The left and right lift arms of a truck must swing as one, or the load tilts. Please design the link between them.

It lies on the arms' common axis and ends square on the two inner arms, whose facing sides are 430 mm apart. Each arm has a round eye 60 mm across there. A 25 mm shaft passes through along the axis and must not be touched. The nearest neighbour, a rib's toe, is 28.9 mm from the axis.

If the whole load stands on one fork, the link passes about 1,000 N m from side to side. The arms are 171 mm long, and I'd like less than 2 mm of difference at their ends. Built 200 times a year.

Torsion, a shaft down the middle and a fixed length all point to a thick tube. I saw it from S355 stock, 51 mm outside with a 10 mm wall, 430 long, and weld it to the arms.

The outside is limited twice. It stays 3.4 mm off the rib's toe, and it leaves a 4.5 mm shoulder on the arm's eye for the fillet weld. The 31 mm bore clears the shaft by 3 mm all round.

The wall comes from stiffness. With a polar moment of 573,000 mm⁴, 1,000 N m twists the tube by 1,000,000 × 430 / (79,000 × 573,000) = 0.0095 rad, which is 1.6 mm at the end of a 171 mm arm. The shear stress is only 45 MPa. Sawn square, the ends need no other work.

The part in CadQuery (millimetres):

```python
"""Cross tube."""

import cadquery as cq

PLATE = 12
FORK_X = 245
BUSH_WALL = 1.5
END_PLAY = 0.5
EYE_W = 32
CLEVIS = EYE_W / 2 + BUSH_WALL + END_PLAY
CROSS_TUBE_D, CROSS_TUBE_WALL, CROSS_TUBE_L = 51, 10, 2 * (FORK_X - CLEVIS - PLATE)  # it ties the two inner arms together
outside = CROSS_TUBE_D
bore = CROSS_TUBE_D - 2 * CROSS_TUBE_WALL
length = CROSS_TUBE_L

result = cq.Workplane("XY").circle(outside / 2).circle(bore / 2).extrude(length)
```
